- Closes the end of a 1 m aircraft's right wing and supports the outer end of the elevon's hinge rod.
- Datum: x aft, y right, z up from the ground, in mm.
- Wing section at y 455: from x 403 to 631, 21 thick. The fixed wing's face, which takes the glue, ends at about x 559; behind it the elevon moves. The face has two oval sockets, 9.3 high and 9 deep: 40.3 wide at x 448 and 21.3 wide at x 519.5, both at z 59.
- The half span may not exceed 500.
- Hinge rod: carbon, 3 mm, on a line through x 650, y 151, z 57 that sweeps 16 degrees forward. It ends 324 along that line. The wing shrinks about 1.5 along it in frost.
- The elevon ends at y 452.7.
- Loads: about 5 N of lift, 5 N from the rod, and knocks on landing.
- 100 needed a year.

A tip gets knocked, and its rounded shape has to stay light. It is a hollow PA12 powder print with a skin of 0.8 mm.

The joint face is a 0.8 mm rib. Two oval spigots, 40 x 9 and 21 x 9 mm, reach 8 mm into the wing. They give the glue an area in shear, which a butt joint on a thin rim would not. They are hollow with 0.9 mm walls, their ends are chamfered to enter easily, and the powder leaves through them and through two windows in the rib.

The hinge rod enters a boss with a 1.5 mm wall, drilled to 3.1 mm. The bore runs to 327.2 mm along the hinge and the rod ends at 324, so 3.2 mm is left for the 1.5 mm of shrinkage. About 8 mm of the rod is held.

The outline reaches y 500 and is rounded off towards both edges.

CAD program (CadQuery, mm):

```python
"""Right wing tip."""

import math
import cadquery as cq

SKIN = 0.75
FLANGE = 0.8
TAIL_X = 822
WING_Z, CAMBER, EDGE = 57, 0.12, 0.9  # EDGE: thickness of a trailing edge
JOINT_Y, TIP_Y, HALF_SPAN = 151, 455, 500
PANEL = [(JOINT_Y, 433, 711, 25, 1), (TIP_Y, 403, 631, 21, 1)]
TIP = [(403, 479), (410, 488), (426, 495), (460, HALF_SPAN), (494, 499), (544, 495), (597, 489), (631, 485)]  # x and y of its outline
TIP_SAG, TIP_CORNER = 5, (622, 487)
RIB_RIM = 3.5
TIP_WINDOWS = ((489, 496), (543, 546))
TIP_SPIGOTS, TIP_SPIGOT_HIGH, TIP_LAP = ((448, 40), (519.5, 21)), 9, 8  # x and length of the tip's two spigots
HINGE_X, HINGE_SWEEP = 650, 16
HINGE = cq.Location((HINGE_X, JOINT_Y, WING_Z), (0, 0, HINGE_SWEEP))  # x aft, y along the hinge
HINGE_ROD_FROM = -6
HINGE_ROD_LENGTH = 333
HINGE_BORE = 3.1


def blend(rows, at):
    """The row at any place, on curves that pass through the given rows and never overshoot them."""
    rates = [[(v - u) / (b[0] - a[0]) for u, v in zip(a, b)] for a, b in zip(rows, rows[1:])]
    slopes = [rates[0], *([2 * p * q / (p + q) if p * q > 0 else 0 for p, q in zip(a, b)] for a, b in zip(rates, rates[1:])), rates[-1]]
    k = sum(at > row[0] for row in rows[1:-1])
    h = rows[k + 1][0] - rows[k][0]
    t = (at - rows[k][0]) / h
    return [(1 + 2 * t) * (1 - t) ** 2 * a + t * (1 - t) ** 2 * h * p + t * t * (3 - 2 * t) * b + t * t * (t - 1) * h * q
            for a, b, p, q in zip(rows[k], rows[k + 1], slopes[k], slopes[k + 1])]


def steps(first, last, count):
    return [first + (last - first) * k / count for k in range(count + 1)]


def surface(row, s, side, camber=0.0, wall=0.0):
    """Height of a reflexed section's upper or lower side at the fraction s of its chord, or of the room inside its wall."""
    _, lead, trail, thick, droop = row

    def outside(s):
        half = 5 * thick * (0.2969 * math.sqrt(s) - 0.126 * s - 0.3516 * s ** 2 + 0.2843 * s ** 3 - 0.1036 * s ** 4) + EDGE / 2 * s
        return camber * (trail - lead) * s * (1 - s) * (0.75 - s) - droop * (1 - s) ** 5 + side * half

    slope = (outside(s * 1.01) - outside(s * 0.99)) / (0.02 * s * (trail - lead)) if wall else 0
    return outside(s) - side * wall * math.hypot(1, slope)


def tip_body(wall=0.0):
    """The wing's section, rounded off outboard; with a wall, the room inside it."""
    row, wires = PANEL[-1], []
    for u in steps(0.11, 0.97, 13) if wall else steps(0.02, 1, 15):
        x = row[1] + u * u * (row[2] - row[1])
        top, bottom = (WING_Z + surface(row, u * u, side, CAMBER, wall) for side in (1, -1))
        reach, points = blend(TIP, x)[1] - TIP_Y, []
        for angle in steps(0, math.pi, 10):
            c, s = math.cos(angle), abs(math.sin(angle))
            r = (abs(c) ** 2.6 + s ** 2.6) ** (-1 / 2.6)
            out = (reach - wall * (1.8 + 6 * (1 - u) ** 6)) * r * s
            points.append(cq.Vector(x, TIP_Y - 1 + out * (1 + 1 / reach), (top + bottom) / 2 + (top - bottom) / 2 * r * c - TIP_SAG * (1 - u * u) * (out / reach) ** 2))
        section = cq.Edge.makeSpline(points, parameters=list(range(len(points))))
        wires.append(cq.Wire.assembleEdges([section, cq.Edge.makeLine(points[-1], points[0])]))
    return cq.Workplane(obj=cq.Solid.makeLoft(wires))


def rib_windows(rows, spans, rim, y):
    """Windows through the rib at y. Each has two round ends, and keeps rim from the skin's face."""
    row = blend(rows, y)
    tools = cq.Workplane("XZ", origin=(0, y - 1.5, 0))
    for span in spans:
        ends = []
        for x in span:
            top, bottom = (WING_Z + surface(row, (x - row[1]) / (row[2] - row[1]), side, CAMBER, rim) for side in (1, -1))
            ends.append((x, (top + bottom) / 2, (top - bottom) / 2))
        a, b = ends
        way = math.atan2(b[1] - a[1], b[0] - a[0])
        lean = math.acos((a[2] - b[2]) / math.hypot(b[0] - a[0], b[1] - a[1]))

        def rim_point(end, angle):
            x, z, radius = end
            return x + radius * math.cos(angle), z + radius * math.sin(angle)

        tools = (
            tools.moveTo(*rim_point(a, way - lean))
            .threePointArc(rim_point(a, way + math.pi), rim_point(a, way + lean))
            .lineTo(*rim_point(b, way + lean))
            .threePointArc(rim_point(b, way), rim_point(b, way - lean))
            .close()
        )
    return tools.extrude(-3)


def hinge_bore(wall=0.0):
    rod = (
        cq.Workplane("XZ", origin=(0, HINGE_ROD_FROM, 0))
        .circle(HINGE_BORE / 2 + wall)
        .extrude(-(HINGE_ROD_LENGTH + 0.2 + wall))
    )
    return cq.Workplane(obj=rod.val().moved(HINGE))


def tip_spigots(grow, first, last):
    """Two ovals across the tip joint, from first to last along y."""
    ovals = cq.Workplane("XZ", origin=(0, first, 0))
    for x, length in TIP_SPIGOTS:
        ovals = ovals.moveTo(x, WING_Z + 2).slot2D(length + 2 * grow, TIP_SPIGOT_HIGH + 2 * grow)
    return ovals.extrude(first - last)


def make_right_wing_tip():
    corner_x = PANEL[-1][2]
    trailing_x, trailing_y = TIP_CORNER[0] - corner_x, TIP_CORNER[1] - TIP_Y
    outline = (
        cq.Workplane("XY", origin=(0, 0, 30))
        .polyline([(corner_x, TIP_Y), (corner_x + trailing_x * 2, TIP_Y + trailing_y * 2), (390, TIP_Y + trailing_y * 2), (390, TIP_Y)])
        .close()
        .extrude(60)
    )
    inboard = cq.Workplane("XY", origin=(0, 0, -50)).box(TAIL_X, TIP_Y + FLANGE, 350, centered=False)
    room = tip_body(SKIN + 0.05).cut(inboard).cut(hinge_bore(1.5))
    return (
        tip_body()
        .intersect(outline)
        .cut(room)
        .union(tip_spigots(0, TIP_Y - TIP_LAP, TIP_Y))  # glued into the panel's sockets
        .faces("<Y").edges().chamfer(0.4)
        .cut(hinge_bore())
        .cut(tip_spigots(-0.9, TIP_Y - TIP_LAP - 1, TIP_Y + 2))
        .cut(rib_windows(PANEL, TIP_WINDOWS, RIB_RIM + 1, TIP_Y))
    )


result = make_right_wing_tip()
```
